The top of a robot's steel body is closed by two flat covers that meet at mid-length. This is the front one. It also carries a laser scanner, sunk into it in a plastic cup. Datum: the body's middle, y negative toward the front.

- Body: 420 mm wide, front face at y = -245, corners of 100 mm radius. Each front corner has a recess of 78 x 78 mm with a 22 mm inner radius that stays open.
- M3 threads in the body's rim at x = ±202.5, y = -15 and -123, and at x = ±95, y = -237.5.
- At y = 0 a foam seal with a 1.5 mm stem is squeezed to 1 mm between the covers.
- A 20 mm square post slides up and down at x = 0, y = -88.
- Scanner cup: 70 mm square inside, corners 3 mm, centred at y = -191; M3 inserts at x = ±42, 12.5 mm ahead of and behind its centre. About 0.25 kg with the scanner.
- A foam gasket, 75 mm square outside, lies in the cup's rim, hugs the 50 mm square scanner and is squeezed against the cover's underside.
- The robot's lifting plate, carried by the post, stays above the post's hole and the scanner. A 40 mm square rubber wiper is glued under the post's hole against dust.
- Nothing may stand proud. Hands touch the edges. Drips from above.
- 200 a year.

Only flat shapes are asked for, so this is a laser-cut sheet. 5052-H32 keeps a large removable cover light and won't rust at the screw holes if its white powder coat is scratched. The cut edges must be deburred for the hands that lift it.

The outline follows the body to its outer face, so the cover hides the rim. It ends at y = -0.5; with the other cover doing the same, the seal's stem has its 1 mm gap.

Thickness comes from the screws. An M3 countersink is 1.7 mm deep here, and 2.5 mm of sheet leaves a straight land below it. All ten screws then sit flush.

The post's hole is 25 mm square, 2.5 mm clear on each side, so a misplaced cover doesn't rub. The scanner's opening matches the cup at 70 mm. Ahead of it a strip of 19 mm is left, backed by the body's front rim. The cover laps the gasket by 2.5 mm all round, which keeps drips out of the cup; the lifting plate keeps them off the post's hole.

The model, in build123d:

```python
"""Front deck."""

from build123d import *

SIDES = (1, -1)
CLEAR_HOLE = {3: 3.4, 4: 4.5, 5: 5.5, 6: 6.6}
SUNK_HEAD = {3: 6.72, 5: 11.2}  # ISO 10642
OVERALL = 500
WIDTH = 420
BUMPER_T = 10
LENGTH = OVERALL - BUMPER_T
CORNER_R = 100
DECK_T = 2.5
DECK_SEAM = 1
POCKET = 78
POCKET_R = 22
DECK_SIDE_X, DECK_SIDE_YS = 202.5, (15, 123)
DECK_END_X, DECK_END_Y = 95, 237.5
DECK_SCREWS = [(s * DECK_SIDE_X, y) for s in SIDES for y in DECK_SIDE_YS] + [(s * DECK_END_X, DECK_END_Y) for s in SIDES]
SCANNER_Y = -191
SEAT_W = 70
SEAT_SCREWS = [(s * 42, e * 12.5) for s in SIDES for e in SIDES]
POST_X = 144
POST_Y = 88
POSTS = [(0, -POST_Y), (POST_X, POST_Y), (-POST_X, POST_Y)]
POST_HOLE = 25


def deck_half(end):
    """A deck cover with its screw and post holes: end is -1 at the front, 1 at the rear."""
    with BuildPart() as deck:
        with BuildSketch():
            RectangleRounded(WIDTH, LENGTH, CORNER_R)
            with GridLocations(WIDTH, LENGTH, 2, 2):
                RectangleRounded(2 * POCKET, 2 * POCKET, POCKET_R, mode=Mode.SUBTRACT)
            with Locations(*POSTS):
                RectangleRounded(POST_HOLE, POST_HOLE, 1.5, mode=Mode.SUBTRACT)
            with Locations((0, end * (LENGTH + DECK_SEAM) / 2)):
                Rectangle(WIDTH, LENGTH, mode=Mode.INTERSECT)
        extrude(amount=DECK_T)
        with Locations(*[(x, end * y, DECK_T) for x, y in DECK_SCREWS]):
            CounterSinkHole(CLEAR_HOLE[3] / 2, SUNK_HEAD[3] / 2, counter_sink_angle=90)
    return deck.part


with BuildPart() as deck:
    add(deck_half(-1))
    with BuildSketch():
        with Locations((0, SCANNER_Y)):
            RectangleRounded(SEAT_W, SEAT_W, 3)
    extrude(amount=DECK_T, mode=Mode.SUBTRACT)
    with Locations(*[(x, SCANNER_Y + y, DECK_T) for x, y in SEAT_SCREWS]):
        CounterSinkHole(CLEAR_HOLE[3] / 2, SUNK_HEAD[3] / 2, counter_sink_angle=90)

result = deck.part
```
